On a robot's turret the cable harness rises out of the turning axis, bends over and goes down again behind, to the right. It needs a roof that also holds it at the crest. Positions are from the turning axis and the floor.

- Fixing: two M6 threads in lug faces that look backward, 89.6 mm behind the axis and 353 high, one 34 to the right and one 6 to the left.
- Harness: 22 mm thick. At the crest its centre is 29 behind, 21 to the right and 476 high. A P-clip holds it there; its seat is 13.8 from the harness's centre and its M5 screw lies 42 behind and 4 to the right.
- Motor leads leave to the left, and forward below 405 high. The harness leaves to the right below 420.
- A motor stands from 35 to the left, a wall from 50 in front.
- A fitter may lean down on any edge with 300 N.
- Coolant mist; 1,500 a year.

The clip fixes the roof: 476 + 14 puts its underside at 490 mm. From there one folded sheet does the rest, cut by laser from S235 and powder coated.

The back slopes down at 72° and then runs straight down to the two screws. The front flange ends at 406 and the right one at 424, so that leads and harness pass below them. The left side stays open for the motor leads.

The worst lean is on the front edge, 126 mm ahead of the lugs: 300 N × 126 mm = 38 N m. The back is 78 mm wide, and in 4 mm sheet that gives 37,800 / 208 = 182 MPa, under the steel's 235. Sheet of 3 mm would see 323 MPa and stay bent. The 4 mm also takes the clip's M5 thread directly, which is masked during coating. Bends have an inside radius of one thickness.

The model, in FreeCAD:

```python
"""Cable shroud.

x runs forward and y to the left from the turning axis; z = 0 is the roof's underside, 490 above the floor.
"""

import math
import FreeCAD as App
import Part
from FreeCAD import Vector

CLEAR = {2.5: 2.7, 3: 3.4, 4: 4.5, 5: 5.5, 6: 6.6, 8: 9, 10: 11, 16: 18}
CLIP_SCREW = 21
PLATE = 4
SHROUD_X = (-64, 28)
SHROUD_Y = (-54, 26)
SHROUD_SLOPE, SHROUD_SLANT, SHROUD_LEG, SHROUD_SCREWS = 72, 70, 76, 40
SHROUD_CLIP, SHROUD_CLIP_TURN = (-29, -21), 127
LEFT, UP = Vector(0, 1, 0), Vector(0, 0, 1)


def polar(r, angle):
    return r * math.cos(math.radians(angle)), r * math.sin(math.radians(angle))


def heading(a, b):
    return math.degrees(math.atan2(b[1] - a[1], b[0] - a[0]))


def fold(a, b, legs):
    """The bends and legs, each (angle, length, holes), that hang from the plate's edge a-b."""
    t = PLATE
    half = math.dist(a, b) / 2
    frame = App.Placement(Vector((a[0] + b[0]) / 2, (a[1] + b[1]) / 2, 0),
                          App.Rotation(UP, heading(a, b) - 90))
    hinge = Vector(0, 0, -t)
    pieces = []
    for angle, length, holes in legs:
        section = Part.Face(Part.makePolygon([
            Vector(0, -half, 0), Vector(0, half, 0), Vector(0, half, t), Vector(0, -half, t), Vector(0, -half, 0)]))
        bend = section.revolve(hinge, LEFT, abs(angle))
        pieces.append(bend.transformed(frame.toMatrix()))

        frame = frame * App.Placement(Vector(0, 0, 0), App.Rotation(LEFT, -angle), hinge)
        leg = Part.makeBox(length, 2 * half, t, Vector(0, -half, 0))
        for u, v, d in holes:
            leg = leg.cut(Part.makeCylinder(d / 2, t + 2, Vector(u, v, -1)))
        pieces.append(leg.transformed(frame.toMatrix()))
        frame = frame * App.Placement(Vector(length, 0, 0), App.Rotation())
    return pieces


plate = Part.makeBox(SHROUD_X[1] - SHROUD_X[0], SHROUD_Y[1] - SHROUD_Y[0], PLATE,
                     Vector(SHROUD_X[0], SHROUD_Y[0], 0))

folds = fold((SHROUD_X[1], SHROUD_Y[0] + 1), (SHROUD_X[1], SHROUD_Y[1] - 1), [(-90, 80, [])])
folds += fold((SHROUD_X[0], SHROUD_Y[1] - 1), (SHROUD_X[0], SHROUD_Y[0] + 1), [
    (-SHROUD_SLOPE, SHROUD_SLANT, []),
    (SHROUD_SLOPE - 90, SHROUD_LEG, [(SHROUD_LEG - 10, v * SHROUD_SCREWS / 2, CLEAR[6]) for v in (-1, 1)])])
folds += fold((SHROUD_X[0] + 1, SHROUD_Y[0]), (SHROUD_X[1] - 1, SHROUD_Y[0]), [(-90, 62, [])])

piece = plate.multiFuse(folds).removeSplitter()

# clip screw
u, v = polar(CLIP_SCREW, SHROUD_CLIP_TURN)
piece = piece.cut(Part.makeCylinder(5 / 2, PLATE + 2, Vector(SHROUD_CLIP[0] + u, SHROUD_CLIP[1] + v, -1)))

result = piece
Part.show(result)
```
